- Closes the sloping top of the bracket that joins a pallet stacker's body to one of its outrigger legs.
- Datum: the truck's centre plane (x) and the floor (z).
- Body side panel: vertical face at x = 400. Leg: flat top at z = 82, from x = 668 to 752.
- Two upright 8 mm cheek plates stand 314 mm apart inside. Their outline runs (400, 82), (732, 82), (732, 140), (400, 475), with the corner at (732, 140) rounded to R18. The part lies between them, flush with their outer edges.
- Load: 6.9 kN of payload passes between body and leg on each side, with the leg's middle 310 mm outside the panel and the load wheels 1,077 mm ahead of the bracket's middle. Two cross beams share it.
- Indoors, dry; painted together with the chassis.
- 400 a year.

The plate has to follow the cheeks' outline from the leg up to the body. I cut it by laser from 8 mm S235 and bend it once, by about 45°, so no weld lies along the corner. An inside radius of 10 gives 18 outside, which matches the cheeks.

Strength doesn't set the thickness. If this plate alone took the whole 6.9 kN x 310 mm = 2.1 kN·m over the bracket's 393 mm height, it would see about 3 MPa. The wheels stand well ahead, which adds a twist of 6.9 kN x 1,077 mm = 7.4 kN·m. Without the beams' help that is 23 kN up at one cheek and down at the other, 322 mm apart. The half of the plate beside the harder pressed cheek would then carry (3.5 + 23) kN x 310 mm = 8.2 kN·m, and see about 24 MPa. Mild steel, with its 235 MPa, is enough, and 8 mm matches the cheeks that it is welded to.

The blank is 314 wide and fills the gap between the cheeks. Its lower limb stands upright on the flat of the leg, clear of the tube's rounded corner. The upper end is cut square, so only its inner edge touches the side panel; the outer edge stands 5.7 mm off.

The part in FreeCAD (millimetres):

```python
"""Gusset slope."""

import math
import FreeCAD as App
import Part
from FreeCAD import Vector

BODY_X = 400  # half the body's width
LEG_H = 60
LEG_Z = 52
DECK_Z = LEG_Z + LEG_H / 2
GUSSET_L = 330
GUSSET_T = 8
GUSSET_X, GUSSET_LOW, GUSSET_HIGH = 732, 140, 475
GUSSET_SLOPE = math.atan2(GUSSET_HIGH - GUSSET_LOW, GUSSET_X - BODY_X)


def corner(a, b, c, r):
    """Start, middle, end and centre of the arc that rounds the corner b."""
    p, q = (a - b).normalize(), (c - b).normalize()
    half, inward = math.acos(p.dot(q)) / 2, (p + q).normalize()
    centre = b + inward * (r / math.sin(half))
    return b + p * (r / math.tan(half)), centre - inward * r, b + q * (r / math.tan(half)), centre


def make_gusset_slope():
    radius = 10  # inside the bend
    width = GUSSET_L - 2 * GUSSET_T
    y = -width / 2

    # outer line of the sheet, from the deck up the slope
    bottom = Vector(GUSSET_X, y, DECK_Z)
    bend = Vector(GUSSET_X, y, GUSSET_LOW)
    top = Vector(BODY_X + GUSSET_T * math.sin(GUSSET_SLOPE), y, GUSSET_HIGH - GUSSET_T * math.sin(GUSSET_SLOPE) * math.tan(GUSSET_SLOPE))
    *outer, centre = corner(bottom, bend, top, radius + GUSSET_T)
    inner = [centre + (p - centre) * (radius / (radius + GUSSET_T)) for p in outer]

    # the inner line lies one thickness inside
    bottom_in = bottom + Vector(-GUSSET_T, 0, 0)
    top_in = top + Vector(-math.sin(GUSSET_SLOPE), 0, -math.cos(GUSSET_SLOPE)) * GUSSET_T

    profile = Part.Wire([
        Part.LineSegment(bottom, outer[0]).toShape(),
        Part.Arc(*outer).toShape(),
        Part.LineSegment(outer[2], top).toShape(),
        Part.LineSegment(top, top_in).toShape(),
        Part.LineSegment(top_in, inner[2]).toShape(),
        Part.Arc(*inner[::-1]).toShape(),
        Part.LineSegment(inner[0], bottom_in).toShape(),
        Part.LineSegment(bottom_in, bottom).toShape(),
    ])
    return Part.Face(profile).extrude(Vector(0, width, 0))


result = make_gusset_slope()
Part.show(result)
```
